- Turning output of a geared actuator, used for every wheel, steering and gimbal axis of a rover.
- Datum: output face, z into the actuator.
- Driven part: 28 mm bore, six M6 screws on a 44 mm circle, two 6 mm dowels on the same circle at 90° to a screw pair. Wheels have no dowel holes and take the screws alone.
- Duplex bearing, bore 55, from z = 11 to 29, on a ground shim about 1 mm thick.
- Lip seal running on 60 mm, at z = 8.
- Gear cup: 24 mm bore, on a 3 mm clamping disc that lies at z = 29. Ten M5 on a 32 mm circle and two 4 mm dowels on a 38 mm circle hold both.
- Cable tube, 20 outside and 18 inside, bonded in from z = 15.
- Peak torque 229 Nm, bending up to 320 Nm, fine sand outside.
- Twenty a year.

Everything here must run true to one axis, so this is a turned part. Bearing seat, gear spigot, seal land and tube seat are cut in one chucking. The worst M6 sees 2 × 320 / (6 × 0.022) = 4.8 kN from bending, and the threads sit close together, so I choose 7075.

The body is 60 mm across up to a shoulder at z = 10, where the shim lies. The bearing seat is 55.01, a light press. A 6 mm spigot of 23.99 centres the gear cup. On the other end a 2.5 mm pilot enters the driven part.

M6 threads come from the front and M5 from behind, on circles 12 mm apart in diameter, so the drilled holes end about 2 mm apart. Ten M5 grip about 10 × 9 kN × 0.15 × 16 mm = 216 Nm, a little under the peak; the 4 mm dowels cover the rest. Hard anodising gives the seal a land that sand won't score quickly. Seats and threads are masked.

The model, in CadQuery:

```python
"""Output flange. Flexspline and clamp disc are screwed and dowelled solid onto its face; its spigot, turned with the bearing seat, centres them. The output face lies at z = -20 here."""

from math import radians, tan
import cadquery as cq

PITCH = {3: 0.5, 4: 0.7, 5: 0.8, 6: 1}
LEAD = 0.5  # lead-in chamfer
PLAY, GRIP, SEAT = 0.04, 0.03, 0.012  # on diameter: of a pilot or bonded seat, of the smallest press fit, of a bearing's ring
PEG_D, SLIM_D, PEG_L = 6, 4, 14  # ISO 8734 dowels
PEG_TIGHT = PEG_D - GRIP
SLIM_TIGHT = SLIM_D - GRIP
OUTPUT_Z = -20
PILOT_D, PILOT_H, OUTPUT_D, OUTPUT_PCD = 28, 2.5, 60, 44
DUPLEX, DUPLEX_Z = (55, 72, 18), -9  # 71811 pair, back to back
CLAMP_T = 3
SHIM_T = 1
CUP_BORE = 24
TUBE_BORE = 18
TUBE_Z = -5
B6704 = (20, 27, 4)
DUPLEX_TOP = DUPLEX_Z + DUPLEX[2]


def circle(count, r, z, start=0, way=1):
    plane = cq.Plane(origin=(0, 0, z), xDir=(1, 0, 0), normal=(0, 0, way))
    return cq.Workplane(plane).polarArray(r, start, 360, count)


OUTPUT_HOLES = circle(6, OUTPUT_PCD / 2, OUTPUT_Z, 0, -1)
OUTPUT_DOWELS = circle(2, OUTPUT_PCD / 2, OUTPUT_Z, 90, -1)
CUP_SCREWS = circle(10, 16, DUPLEX_TOP, 18)
CUP_DOWELS = circle(2, 19, DUPLEX_TOP)


def turned(*profile):
    """Revolves corners given as (diameter, height); a third number chamfers that corner."""
    corners, points = [cq.Vector(p[0] / 2, p[1]) for p in profile], []
    for k, (corner, given) in enumerate(zip(corners, profile)):
        beside = corners[k - 1], corners[(k + 1) % len(corners)]
        points += [corner + (other - corner).normalized() * given[2] for other in beside] if len(given) > 2 else [corner]
    return cq.Workplane("XZ").polyline(points).close().revolve(360, (0, 0, 0), (0, 1, 0))


def blind(body, places, d, depth, point=140):
    """A hole that ends in a drill's point."""
    tip_h = d / 2 / tan(radians(point / 2))
    drill = turned((0, 0), (d, 0), (d, -depth), (0, -depth - tip_h)).val()
    return body.cut(places.eachpoint(lambda place: drill.moved(place), True))


def tapped(body, places, m, depth):
    body = blind(body, places, m - PITCH[m], depth + 2.5 * PITCH[m])
    return body.cut(places.circle(m / 2).extrude(-depth))


def pegged(body, places, depth=PEG_L / 2, d=PEG_TIGHT):
    """Blind reamed seats of pressed pins."""
    return blind(body, places, d, depth + 1)


shoulder, tip, seat = DUPLEX_Z - SHIM_T, DUPLEX_TOP + 2 * CLAMP_T, B6704[0] + PLAY
part = turned(
    (TUBE_BORE, OUTPUT_Z - PILOT_H, 1.5),
    (PILOT_D - PLAY, OUTPUT_Z - PILOT_H, LEAD),
    (PILOT_D - PLAY, OUTPUT_Z),
    (OUTPUT_D, OUTPUT_Z, 1),
    (OUTPUT_D, shoulder),
    (DUPLEX[0] + SEAT, shoulder),
    (DUPLEX[0] + SEAT, DUPLEX_TOP, LEAD),
    (CUP_BORE - SEAT, DUPLEX_TOP),
    (CUP_BORE - SEAT, tip, LEAD),
    (seat, tip, LEAD),
    (seat, TUBE_Z),
    (TUBE_BORE, TUBE_Z),
)
part = tapped(part, OUTPUT_HOLES, 6, 13.5)
part = pegged(part, OUTPUT_DOWELS)
part = tapped(part, CUP_SCREWS, 5, 9.5)
part = pegged(part, CUP_DOWELS, d=SLIM_TIGHT)

result = part
```
